- Job: the rear cross member of a drone's platform. It joins two side beams and carries the batteries.
- Datum: middle of the beam; x to the rear, y across, z up.
- Side beams: 72 mm high, flat webs at y ±236, each with four 6.6 mm holes at x ±12, z ±24.
- Battery plate on the rear face, x = 18: the rails behind it have M5 threads, open to the front, at y ±27 and ±167, z ±13.
- Battery leads pass fore and aft at y ±97, z 0, in 24.2 mm sleeves.
- On top: M12×1 antenna studs at x 4, y ±222; M4 cover screws at y 0 and ±185. Antenna leads enter the bay, forward, at y ±58 through grommets for 25 mm holes.
- Underneath: M4 floor screws at y ±65 and ±190.
- Loads: 182 N·m of bending at each end; 475 N from the batteries, 72 mm behind the rear face.
- Outdoors, wet; 3,000 a year.

Both ends meet flat webs and every other joint is a hole, so one constant section does it: a 36 × 72 mm box extruded in 6061-T6, sawn to 472 mm, drilled and anodised.

The top and bottom are 4 mm thick because the M4 screws and M12 studs thread straight into them. The side walls carry no threads and stay at 1.8 mm. Four ports in the corners are tapped M6, 19 mm deep, for the side beams, so no brackets are needed. Bending is mild: 182 N·m over roughly 12,000 mm³ is about 15 MPa at the antenna holes. The closed box also takes the twist from the overhung batteries.

Each battery bolt clamps the rear wall alone. Its head and the driver pass a 10 mm hole in the front wall, so tightening can't crush the box. The 25 mm holes for the battery leads lie at mid-height, where bending stress is lowest.

The part in CadQuery (millimetres):

```python
"""Rear beam."""

import cadquery as cq

BOTH = (-1, 1)
PITCH = {2.5: 0.45, 3: 0.5, 4: 0.7, 5: 0.8, 6: 1, 8: 1.25, 12: 1, 16: 1.5}  # ISO 261; M12 and M16 are fine
CLEAR = {2.5: 2.9, 3: 3.4, 4: 4.5, 5: 5.5, 6: 6.6, 8: 9}  # ISO 273 medium


def corners(a, b, centre=(0, 0)):
    return [(centre[0] + i * a, centre[1] + j * b) for i in BOTH for j in BOTH]


ARM_Z = 570
ACCESS_D = 10
BEAM_H = 72
BEAM_IN = 236
CROSS_X, CROSS_W, CROSS_WALL, CROSS_CAP, CROSS_PORTS = 150, 36, 1.8, 4, corners(12, 24)
FLOOR_SCREW_YS = (-190, -65, 65, 190)
ANTENNA_X, ANTENNA_Y = 154, 222
RADIO_HOLE_Y = 58
DECK_EARS = [*corners(CROSS_X, 185), (-CROSS_X, 0)]
CABLE_HOLE_D = 25
BATTERY_Y = 97
RAIL_OFFSET = 70
RAIL_YS = [s * BATTERY_Y + t * RAIL_OFFSET for s in BOTH for t in BOTH]
RAIL_BOLT_ZS = (ARM_Z - 13, ARM_Z + 13)

rail_bolts = [(y, z - ARM_Z) for y in RAIL_YS for z in RAIL_BOLT_ZS]

# +x is the beam's outer side
outer_side = cq.Workplane("YZ", origin=(CROSS_W / 2, 0, 0))
inner_side = cq.Workplane("YZ", origin=(-CROSS_W / 2, 0, 0))
top = cq.Workplane("XY", origin=(0, 0, BEAM_H / 2))
bottom = cq.Workplane("XY", origin=(0, 0, -BEAM_H / 2))
end = cq.Workplane("XZ", origin=(0, BEAM_IN, 0))

# cross beam section
cavity = (
    cq.Workplane("XY")
    .box(CROSS_W - 2 * CROSS_WALL, 2 * BEAM_IN, BEAM_H - 2 * CROSS_CAP)
    .edges("|Y").fillet(1.5)
)
port_tubes = end.pushPoints(CROSS_PORTS).circle(5).extrude(2 * BEAM_IN)
port_cores = end.pushPoints(CROSS_PORTS).circle((6 - PITCH[6]) / 2).extrude(2 * BEAM_IN)
port_taps = end.pushPoints(CROSS_PORTS).circle(6 / 2).extrude(19)

beam = (
    cq.Workplane("XY")
    .box(CROSS_W, 2 * BEAM_IN, BEAM_H)
    .edges("|Y").fillet(2)
    .cut(cavity)
    .union(port_tubes)
    .cut(port_cores)
    .cut(port_taps)
    .cut(port_taps.mirror("XZ"))
)

# floor screws, antennas and deck ears
beam = (
    beam
    .copyWorkplane(bottom)
    .pushPoints([(0, y) for y in FLOOR_SCREW_YS])
    .circle(4 / 2).cutBlind(CROSS_CAP)
    .copyWorkplane(top)
    .pushPoints([(ANTENNA_X - CROSS_X, s * ANTENNA_Y) for s in BOTH])
    .circle(12 / 2).cutBlind(-CROSS_CAP)
    .copyWorkplane(top)
    .pushPoints([(0, y) for x, y in DECK_EARS if x < 0])
    .circle(4 / 2).cutBlind(-CROSS_CAP)
)

# In a cross beam a bolt clamps the outer wall alone; head and driver pass the inner one.
beam = (
    beam
    .copyWorkplane(outer_side)
    .pushPoints(rail_bolts)
    .circle(CLEAR[5] / 2).cutBlind(-CROSS_WALL)
    .copyWorkplane(inner_side)
    .pushPoints(rail_bolts)
    .circle(ACCESS_D / 2).cutBlind(CROSS_WALL)
)

# cable holes
beam = (
    beam
    .copyWorkplane(outer_side)
    .pushPoints([(s * BATTERY_Y, 0) for s in BOTH])
    .circle(CABLE_HOLE_D / 2).cutBlind(-CROSS_W)
    .copyWorkplane(inner_side)
    .pushPoints([(s * RADIO_HOLE_Y, 0) for s in BOTH])
    .circle(CABLE_HOLE_D / 2).cutBlind(CROSS_WALL)
)

result = beam
```
